- White cover for the top of the front left rotor hoop of an aircraft, fitted from outside.
- Datum: the motor's axis, the hoop's centre plane and the floor; x runs aft.
- Hoop: 41.3 mm tube through (x, height) −825, 885; −375, 930; 305, 930; 825, 860. The end corners are bent to 100 mm, and uprights run down from them.
- Screw bosses: M5, at x ±260 and ±690, their faces 29 mm outside the centre plane. The button screws bear on nylon washers, 15 mm wide and 1.2 mm thick.
- Motor plate: 142 mm disc on the axis, 890 to 899.5 mm high. Below it a 280 mm rotor spins, its top at 864 mm.
- A 34.9 mm rail meets the aft upright from behind, 800 mm high.
- Air at about 20 m/s, sun, showers, 0 to 35 °C.
- Five a year.

A light shell 1.7 m long, five times a year, suits 2 mm ASA sheet drawn over one form. ASA stands sun and rain. The walls have 4° of draft so that the shell leaves the form.

The cover wraps the hoop's top and outer face, and a router opens the rest to a band that follows the tube. Its ends stop 765 mm above the floor.

The motor plate sticks out 71 mm, so the middle swells into a long blister that clears its rim by 5 mm. The blister's skirt ends at 870 mm, 6 mm above the spinning rotor.

At the aft upright a 41 mm slot, open toward the craft, lets the cover slide on past the rail.

ASA grows about 0.05 mm per kelvin more than the hoop between the middle and an outer screw. The 9 mm holes give 2 mm of play round an M5 screw, enough for 40 K either way. The shell slides under the 15 mm washers, which still cover the holes then; the 9.5 mm screw heads alone would hardly hold it.

CAD program (FreeCAD, mm):

```python
"""Hoop cover front left.

x runs aft from the motor's axis, y up from the floor, and z outward from the cover's rim, which lies 16 mm inboard of the hoop's centre plane.
"""

import math
import FreeCAD as App
import Part
from FreeCAD import Vector

HOOP_HALF = 825
HOOP_TOP = 930
HOOP_JOINT = 700
UPPER_BOW = [(-HOOP_HALF, HOOP_JOINT), (-HOOP_HALF, 885), (-375, HOOP_TOP), (305, HOOP_TOP), (HOOP_HALF, 860), (HOOP_HALF, HOOP_JOINT)]
BOW_RADII = [100, 1500, 1500, 100]
TOP_RAIL_Z = 800
COVER_T = 2
SADDLE_H = 29
COVER_HOLE = 9
HOOP_COVER_END, HOOP_COVER_RIM, HOOP_COVER_CROWN, HOOP_COVER_ROUND, HOOP_COVER_BAND, COVER_DRAFT = 765, 16, 27, 14, 27, 4
BLISTER_Z, BLISTER_R, BLISTER_HALF, BLISTER_SKIRT = 872, 100, 340, [(-225, 925), (-135, 870), (135, 870), (225, 925)]
HOOP_SADDLE_X, RAIL_NOTCH_D = [-690, -260, 260, 690], 41


def rod(a, b, d):
    a, b = Vector(*a), Vector(*b)
    return Part.makeCylinder(d / 2, (b - a).Length, a, b - a)


def centre_line(points, radii):
    """The line through points, with its inner corners bent to radii."""
    edges = []
    here = points[0]
    for a, b, c, radius in zip(points, points[1:], points[2:], radii):
        before, after = (b - a).normalize(), (c - b).normalize()
        half_angle = before.getAngle(after) / 2
        first = b - before * (radius * math.tan(half_angle))
        last = b + after * (radius * math.tan(half_angle))
        middle = b + (after - before).normalize() * (radius / math.cos(half_angle) - radius)
        edges.append(Part.makeLine(here, first))
        edges.append(Part.Arc(first, middle, last).toShape())
        here = last
    edges.append(Part.makeLine(here, points[-1]))
    return Part.Wire(edges)


def outline(corners, radius):
    """A flat shape with rounded corners."""
    corners = [Vector(x, y, 0) for x, y in corners]
    start = (corners[0] + corners[-1]) * 0.5
    return Part.Face(centre_line([start, *corners, start], [radius] * len(corners)))


def hoop_outline(grow, skirt):
    """The side view of the upper bow, grown by so much, down to the height of skirt."""
    points = [Vector(x, skirt if y == HOOP_JOINT else y, 0) for x, y in UPPER_BOW]
    bow = centre_line(points, BOW_RADII)
    side = Part.Face(Part.Wire(bow.Edges + [Part.makeLine(points[-1], points[0])]))
    return side.makeOffset2D(grow, 2)


def hoop_form(path, grow=0.0, below=0.0):
    """The form of a left hoop cover, with the blister over the motor's plate; it may reach below the rim."""
    slope = math.tan(math.radians(COVER_DRAFT))
    top, crown = HOOP_COVER_RIM + SADDLE_H + grow, HOOP_COVER_CROWN + grow
    sweep_r = (BLISTER_HALF ** 2 + BLISTER_R ** 2) / (2 * BLISTER_R)
    half = math.sqrt((sweep_r + grow) ** 2 - (sweep_r - BLISTER_R) ** 2)

    corners = [(-60, -below), (crown + below * slope, -below), (crown - top * slope, top), (-60, top)]
    p = [Vector(-HOOP_HALF - out, HOOP_JOINT, z) for out, z in corners]
    rounded = centre_line(p[1:], [HOOP_COVER_ROUND + grow])
    section = Part.Wire(rounded.Edges + Part.makePolygon([p[3], p[0], p[1]]).Edges)
    rim = path.makePipeShell([section], True, False)

    plate = hoop_outline(-50, HOOP_JOINT - 50)
    plate.translate(Vector(0, 0, -below))
    plate = plate.extrude(Vector(0, 0, top + below))

    a, b = Vector(-half, BLISTER_Z, -4), Vector(half, BLISTER_Z, -4)
    arc = Part.Arc(a, Vector(0, BLISTER_Z, -4 - BLISTER_R - grow), b).toShape()
    profile = Part.Face(Part.Wire([arc, Part.makeLine(b, a)]))
    blister = profile.revolve(Vector(0, BLISTER_Z, -4), Vector(1, 0, 0), 360)

    return rim.fuse(plate).removeSplitter().fuse(blister).removeSplitter()


def hoop_window():
    """What the router takes out of a hoop cover."""
    window = hoop_outline(-HOOP_COVER_BAND, HOOP_JOINT - 40)
    skirt = outline([*BLISTER_SKIRT, (BLISTER_SKIRT[-1][0], HOOP_TOP + 40), (BLISTER_SKIRT[0][0], HOOP_TOP + 40)], 25)
    for face in (window, skirt):
        face.translate(Vector(0, 0, -200))
    return window.extrude(Vector(0, 0, 400)).cut(skirt.extrude(Vector(0, 0, 400)))


def rail_notches():
    """The hole saw's two ways through a hoop cover, which open a slot for the top rail."""
    x = HOOP_HALF
    return [((x * 1.08, TOP_RAIL_Z, z), (x * 0.96, TOP_RAIL_Z, z), RAIL_NOTCH_D) for z in (HOOP_COVER_RIM, 2)]


def hoop_cover_holes(path):
    """The drill's ways for the screws in a hoop cover."""
    z = HOOP_COVER_RIM + SADDLE_H
    holes = []
    for x in HOOP_SADDLE_X:
        upright = Part.makeLine(Vector(x, HOOP_JOINT, 0), Vector(x, HOOP_TOP + 100, 0))
        y = path.distToShape(upright)[1][0][0].y
        holes.append(((x, y, z + 2 * COVER_T), (x, y, z - 3 * COVER_T), COVER_HOLE))
    return holes


bow = centre_line([Vector(x, y, 0) for x, y in UPPER_BOW], BOW_RADII)

cover = hoop_form(bow, COVER_T, 2).cut(hoop_form(bow, 0, 4))
cover = cover.cut(hoop_window())
cover = cover.common(Part.makeBox(2000, 400, 200, Vector(-1000, HOOP_COVER_END, 0)))
for notch in rail_notches() + hoop_cover_holes(bow):
    cover = cover.cut(rod(*notch))

result = cover.removeSplitter()
Part.show(result)
```
